Insulate the winding of a 240 V motor from the iron of its slots. There are twelve slots in each motor, which makes 240,000 liners a year.

A slot is straight and 63 mm long, give or take one 0.35 mm sheet of the iron. Its section is a trapezium 7.3 mm deep, 6.4 mm wide at the mouth side and 10.3 mm at the floor, with 0.3 mm corner radii there. A plastic cap 2.5 mm thick with the same outline lies on each end of the iron. The liner goes in lengthwise before a needle winds the coils through the slot's mouth, so that side stays open; a separate wedge closes it later. Copper wants every tenth of a millimetre of the slot. Keep 3 mm of surface path between wire and iron at the ends. Resin fills the gaps afterwards, and the hottest spot may reach 155 °C.

The slot's space belongs to the copper, so the liner must be thin yet survive a needle and 155 °C. Aramid paper of 0.2 mm does both; plain polyester film is only good to about 130 °C.

It is a U that covers both flanks and the floor and leaves the mouth free. Blanks are cut on a steel-rule die and folded hot, so they keep their shape and spring lightly against the slot.

The outside is 0.03 mm smaller than the slot on each face, enough to slide in, and the resin fills that play. The folds have a 0.4 mm outer radius and so clear the slot's 0.3 mm corners.

The length is 69.4 mm, 3.2 mm beyond the iron at each end. With the paper's own thickness that makes a path of 3.4 mm, and the liner ends 0.7 mm past each cap's base.

The spare 0.4 mm is for long iron. A liner of 68.6 mm makes just 3 mm on iron of 63 mm, but one sheet more leaves it 2.83 mm at each end, and less at one end if it sits off centre. At 69.4 mm the longest iron still has 3.22 mm, with 0.22 mm for cutting and placing. The wedge has the same overlap, so its designer is asked to make it 69.4 mm long too.

Where the liner ends, the first turns already bend in over the tooth and will fold its edge down. So before the steel-rule die is made, wind a few teeth with hand-cut liners of this length, and see that the paper doesn't tear.

CAD program (CadQuery, mm):

```python
"""Slot liner."""

import math
import cadquery as cq

TEETH = 12
TOOTH_ANGLE = 360 / TEETH
STACK = 63                          # length of the iron, true to within one of its 0.35 mm sheets
TOOTH_W = 5
SLOT_X = (21.6, 28.9)               # along a slot's middle: back of the teeth's tips, and floor
SLOT_CORNER_R = (0.2, 0.3)          # at the tips and at the floor
LINER_T = 0.2
LINER_R = 0.2
LINER_PLAY = 0.03                   # liners and wedges slide in; the resin fills it
LINER_LAP = 3.2                     # of liners and wedges, over each end cap; keeps the 3 mm path on the longest iron


def tan(degrees):
    return math.tan(math.radians(degrees))


def slot_corners(play=0.0):
    """One flank of a slot that lies along X, from the tooth's tip to the floor."""
    half = TOOTH_ANGLE / 2
    return [cq.Vector(x, x * tan(half) - (TOOTH_W / 2 + play) / math.cos(math.radians(half))) for x in (SLOT_X[0] + play, SLOT_X[1] - play)]


def liner_flank(depth=0.0):
    """A face of the slot liner, depth in from the outer one: its tip, then start, middle and end of the bend to the floor."""
    tip, floor = slot_corners(LINER_PLAY)
    along = (floor - tip).normalized()
    inward = along.cross(cq.Vector(0, 0, 1))
    centre = slot_corners(LINER_PLAY + LINER_R + LINER_T)[1]
    radius = LINER_R + LINER_T - depth
    turn = math.radians(90 + TOOTH_ANGLE / 2)
    bend = [centre + cq.Vector(math.cos(a), math.sin(a)) * radius for a in (turn, turn / 2, 0)]
    return [(p.x, p.y) for p in [tip + along * SLOT_CORNER_R[0] + inward * depth] + bend]


outer = liner_flank()
inner = liner_flank(LINER_T)
length = STACK + 2 * LINER_LAP

# one half, from the flank to the middle of the floor, then its mirror image
liner = (
    cq.Workplane("XY", origin=(0, 0, -length / 2))
    .moveTo(*outer[0])
    .lineTo(*outer[1])
    .threePointArc(outer[2], outer[3])
    .lineTo(outer[3][0], 0)
    .lineTo(inner[3][0], 0)
    .lineTo(*inner[3])
    .threePointArc(inner[2], inner[1])
    .lineTo(*inner[0])
    .close()
    .extrude(length)
    .mirror("XZ", union=True)
)

result = liner
```
